The last gear of a welding robot's wrist turns the tool flange, with the torch cable passing through its middle. Datum: the rear face of its bearing, z toward the tool.
- Crossed roller bearing, 50 × 66 × 8 mm, at z 0 to 8.
- The tool flange locates on the same 50 mm journal up to z = 10, and needs eight threads on a 45 mm circle.
- Pinion: module 1, 12 teeth, profile shift +0.35, centre distance 39 mm, z −15.5 to −2.5. Ratio 5.5.
- Lip seal, 45 × 52 × 4, at z −20 to −16.
- The housing's room is 69 mm across at the teeth, and its floor lies at z = −15.5. Behind the seal, a 47 mm bore goes on to z = −24.
- A standing sleeve, 39.2 mm across, runs through.
- Peak torque 22 N m, 117 rpm.

Ratio and centre distance fix the teeth: 66 of module 1, shifted −0.35 to match the pinion, which puts the tips at 67.3 mm, inside the 69 mm room. The bore is 40 mm, 0.4 mm clear of the sleeve all round.

Gear, seal track and journal are one piece, because a joint between them wouldn't fit in a 5 mm wall. That wall also sets the threads: M2.5 on the 45 mm circle leaves 1.25 mm of metal on either side.

At 22 N m the teeth carry 22 / 0.033 = 667 N over 12 mm. I use quenched and tempered 42CrMo4, turned from tube and hobbed. Teeth and seal track are induction-hardened, and track and journal are ground last. A 54.8 mm shoulder backs the bearing's inner ring, and the neck tapers at its rear end to lead into the seal.

CAD program (CadQuery, mm):

```python
"""J6 gear wheel. The datum, the bearing's rear face, is at z = 65 here."""

import math
import cadquery as cq

PITCH = {2.5: 0.45, 3: 0.5, 4: 0.7, 5: 0.8, 6: 1, 8: 1.25, 10: 1.5, 12: 1.75, 20: 2.5}
WRIST_MODULE = 1
J6_WHEEL_TEETH = 66
J6_SHIFT = 0.35
J6_PLAY = 0.016
J6_WHEEL_X = (50, 62)
J6_WHEEL_PROFILE = [(20, 42), (20.75, 42), (22.5, 45.5), (22.5, 50), (33.25, 50), (33.65, 50.4), (33.65, 62), (27.4, 62), (27.4, 65), (25, 65), (25, 74.5), (24.6, 75), (20, 75)]
J6_JOURNAL_END = J6_WHEEL_PROFILE[-1][1]
J6_WHEEL_RING = (45, 8, 0)


def polar(radius, angle, centre=(0, 0)):
    return centre[0] + radius * math.cos(math.radians(angle)), centre[1] + radius * math.sin(math.radians(angle))


def ring(circle, count, start=0):
    return [polar(circle / 2, start + 360 * k / count) for k in range(count)]


def turned(profile):
    return cq.Workplane("XZ").polyline(profile).close().revolve(360, (0, 0), (0, 1))


def tap_drill(m):
    return round((m - PITCH[m]) * 20) / 20


def tapped(z, spots, m, depth):
    """Threads. A blind one is drilled three pitches deeper."""
    core, floor = tap_drill(m) / 2, depth + 3 * PITCH[m]
    end = [(core, -depth), (core, -floor), (0, -floor - core * math.tan(math.radians(20)))]
    thread = turned([(0, 0), (m / 2, 0), (m / 2, -depth), *end]).val()
    return (
        cq.Workplane("XY", origin=(0, 0, z))
        .pushPoints(spots)
        .eachpoint(lambda loc: thread.moved(loc), True)
    )


def tooth_flank(module, teeth, play, shift=0):
    """Radius and half angle of an involute tooth of 20 degrees, from root to tip. It is thinned by half the play of its mesh."""
    pitch, angle = module * teeth / 2, math.radians(20)
    base, root, tip = pitch * math.cos(angle), pitch + (shift - 1.25) * module, pitch + (shift + 1) * module
    half = (math.pi / 2 + 2 * shift * math.tan(angle) - play / 2 / module) / teeth + math.tan(angle) - angle
    rolls = [(r, math.acos(min(base / r, 1))) for r in (root + (tip - root) * k / 5 for k in range(6))]
    return [(r, half - math.tan(a) + a + (0.14 * module / r if r == root else 0)) for r, a in rolls]


def hobbed(module, teeth, span, play, shift=0):
    """The gaps of a spur gear with a tooth on +x."""
    flank = tooth_flank(module, teeth, play, shift)

    def side(k, way):
        return [polar(r, 360 * k / teeth + way * math.degrees(a)) for r, a in flank]

    gaps = cq.Workplane("XY", origin=(0, 0, span[0])).circle(module * (teeth / 2 + 3))
    for k in range(teeth):
        rise, fall = side(k, -1), side(k, 1)[::-1]
        gaps = gaps.spline(rise).lineTo(*fall[0]).spline(fall).lineTo(*side(k + 1, -1)[0])
    return gaps.close().extrude(span[1] - span[0])


wheel = (
    turned(J6_WHEEL_PROFILE)
    .cut(hobbed(WRIST_MODULE, J6_WHEEL_TEETH, J6_WHEEL_X, J6_PLAY, -J6_SHIFT))
    .cut(tapped(J6_JOURNAL_END, ring(*J6_WHEEL_RING), 2.5, 8))
)

result = wheel
```
